A carriage is driven by a pinion on a fixed rack. Design the plate that carries the gear reducer and lets the fitter set the play between the teeth.

Datum is the pinion's axis; x runs along the rack, y toward it. The plate sits in a recess in the carriage's underside, 12 mm deep, from x = -69 to an open end at x = 43 and from y = -38 to 52, with corners of 10 mm radius. Guide blocks stand just outside, level with the underside, so nothing may project sideways. The carriage has 7.5 mm holes, reached from above, at (-57, -26), (-57, 38) and (34, 44), and an 82 mm hole on the datum for the reducer's 80 mm body.

The reducer stands on top with its shaft down. It has a 60 mm pilot and four M6 threads on a 70 mm circle, at 45 degrees. The pinion, 64 mm in pitch diameter, pushes with up to 2,000 N along the rack, and its teeth press it away with about 730 N. 120 a year.

The plate slides in y until the mesh is right and is then clamped, so friction must carry the drive force. Three M6 screws at about 9 kN each hold 27 x 0.15 = 4 kN, nearly twice the 2.1 kN that the two tooth forces make together. They pull into threads in the plate, which is why it is steel: S235, laser-cut, then bored and drilled in one set-up so that pilot and screw holes agree.

It is 108 x 86 mm, which leaves 2 mm in the recess on either side for sliding; the carriage's 7.5 mm holes allow 0.75 mm each way. At 12 mm thick it fills the recess and lies level with the underside, clear of the guide blocks.

The 60 mm bore has a 0.5 mm lead-in for the reducer's pilot. Four 6.6 mm holes on the 70 mm circle take the reducer's screws from below. The corners have an 8 mm radius to clear those of the milled recess.

CAD program (OpenSCAD, mm):

```openscad
// Saddle drive plate, the saddle being the carriage's base. The pinion's axis,
// the brief's datum, is at x = 447, y = 596 here; z = 0 is the plate's underside.

$fn = 96;

REDUCER_PILOT = 60;
REDUCER_PCD = 70;
REDUCER_WALL = 12;
PILOT_CHAMFER = 0.5;
Y_PINION_AT = [447, 596];
Y_PLATE = [380, 488, 560, 646];
Y_PLATE_SCREWS = [[390, 570], [390, 634], [481, 640]];
PLATE_CORNER = 8;
PLATE_SCREW_HOLE = 6;
M6_CLEARANCE = 6.6;
eps = 0.01;

function circle_of(pcd, count, start = 0, centre = [0, 0]) =
    [for (k = [0 : count - 1])
        let (angle = start + 360 * k / count)
        centre + pcd / 2 * [cos(angle), sin(angle)]];

// Plain holes through the plate.
module holes(points, d) {
    for (p = points)
        translate([p[0], p[1], -eps])
            cylinder(d = d, h = REDUCER_WALL + 2 * eps);
}

// A fitted bore with a lead-in, down from z = 0.
module pilot_bore(d, depth) {
    rotate_extrude()
        polygon([
            [0, eps],
            [d / 2 + PILOT_CHAMFER + eps, eps],
            [d / 2, -PILOT_CHAMFER],
            [d / 2, -depth - eps],
            [0, -depth - eps]
        ]);
}

// Pilot and screw holes in the plate of a size 80 reducer, which stands on z = REDUCER_WALL.
module reducer_seat(centre) {
    translate([centre[0], centre[1], REDUCER_WALL])
        pilot_bore(REDUCER_PILOT, REDUCER_WALL);
    holes(circle_of(REDUCER_PCD, 4, 45, centre), M6_CLEARANCE);
}

difference() {
    linear_extrude(REDUCER_WALL)
        translate([Y_PLATE[0], Y_PLATE[2]])
            offset(r = PLATE_CORNER) offset(delta = -PLATE_CORNER)
                square([Y_PLATE[1] - Y_PLATE[0], Y_PLATE[3] - Y_PLATE[2]]);
    reducer_seat(Y_PINION_AT);
    holes(Y_PLATE_SCREWS, PLATE_SCREW_HOLE);
}
```
